Background: a delivery robot's battery lies in a flat drawer and must stay put when the robot brakes or crosses a sill. Two of these parts hold it down. The datum is the drawer's floor under the battery's middle.
- The battery is 320 mm long, 112 mm high and weighs 10.8 kg. Its case is plastic and must not be pinched by metal.
- Foam pads, 28 x 80 mm and 6 mm thick, are available; they work when squeezed by 2 mm.
- M5 studs stand 183 mm before and behind the middle, 38 mm to each side.
- A socket 36 mm wide sticks out of the middle of the rear face and must stay free.
- The drawer's floor is flat for 198 mm each way.
- Hard stops reach 4 m/s².
- The battery is exchanged in service, with hand tools.
- 400 a year.

Two nuts should free each strap, so it is one bridge over the battery with a foot at each end. It is laser-cut and folded from 2 mm S235, then powder coated.

The inside measures 328 x 116 mm. That leaves 4 mm at each end and on top, which squeezes the 6 mm pads by the 2 mm they need and keeps steel off the case.

The width is 30 mm. It backs the 28 mm pads, and at 38 mm from the middle it passes the socket with 5 mm to spare. The feet end at 196 mm, inside the flat floor, with 5.5 mm holes for the studs.

A stop at 4 m/s² puts 10.8 × 4 / 2 = 22 N on each strap. If one leg took it alone at half height, the bend at its foot would see 22 × 56 / 20 = 62 MPa.

The part in build123d (millimetres):

```python
"""Battery strap. x = 0 is its own middle, 38 mm to the side of the battery's; y and z count from the brief's datum."""

from build123d import *

SIDES = (1, -1)  # rear, front
CLEAR = {3: 3.4, 4: 4.5, 5: 5.5, 6: 6.6, 8: 9}
PLATE_Z = 103
PLATE_T = 3
PLATE_TOP = PLATE_Z + PLATE_T
DRAWER_T = 2
DRAWER_TOP = PLATE_TOP + DRAWER_T
BATTERY_W = 220
BATTERY_L = 320
BATTERY_H = 112
STRAP_W = 30
STRAP_T = 2
STRAP_STUD_Y = 183
STRAP_TOE = 196
PAD_T = 6
PAD_SQUEEZE = 2
LEFT = (1, 0, 0)


def folded(points, t):
    """Section of a folded sheet. One face runs through the points, the metal lies on their left, inside radii are t."""
    points = [Vector(p) for p in points]
    ways = [(b - a).normalized() for a, b in zip(points, points[1:])]
    lefts = [way.rotate(Axis.Z, 90) for way in ways]
    mitres = [lefts[0], *((a + b) / (1 + a.dot(b)) for a, b in zip(lefts, lefts[1:])), lefts[-1]]
    far = [p + m * t for p, m in zip(points, mitres)]
    with BuildSketch() as section:
        Polygon(*points, *reversed(far), align=None)
        for k in range(1, len(ways)):
            outer, inner = (points[k], far[k]) if ways[k - 1].cross(ways[k]).Z > 0 else (far[k], points[k])
            for corner, radius in ((outer, 2 * t), (inner, t)):
                fillet(section.vertices().sort_by_distance(corner)[0], radius)
    return section.sketch


def fold_along_x(points, t, x0, x1):
    """Adds a folded sheet whose section is given in y and z."""
    extrude(Plane.YZ.offset(x0) * folded(points, t), amount=x1 - x0, dir=LEFT)


def holes(places, d, reach=8):
    """Holes that run that far to both sides of their places."""
    with Locations(*places):
        Cylinder(d / 2, 2 * reach, mode=Mode.SUBTRACT)


STRAP_PAD_Z, STRAP_LEG_Y, SIDE_PAD_X = (face + PAD_T - PAD_SQUEEZE for face in (DRAWER_TOP + BATTERY_H, BATTERY_L / 2, BATTERY_W / 2))

leg, top = STRAP_LEG_Y, STRAP_PAD_Z - DRAWER_TOP
with BuildPart() as strap:
    fold_along_x([(-STRAP_TOE, 0), (-leg, 0), (-leg, top), (leg, top), (leg, 0), (STRAP_TOE, 0)], STRAP_T, -STRAP_W / 2, STRAP_W / 2)
    holes([(0, s * STRAP_STUD_Y) for s in SIDES], CLEAR[5])

result = strap.part
```
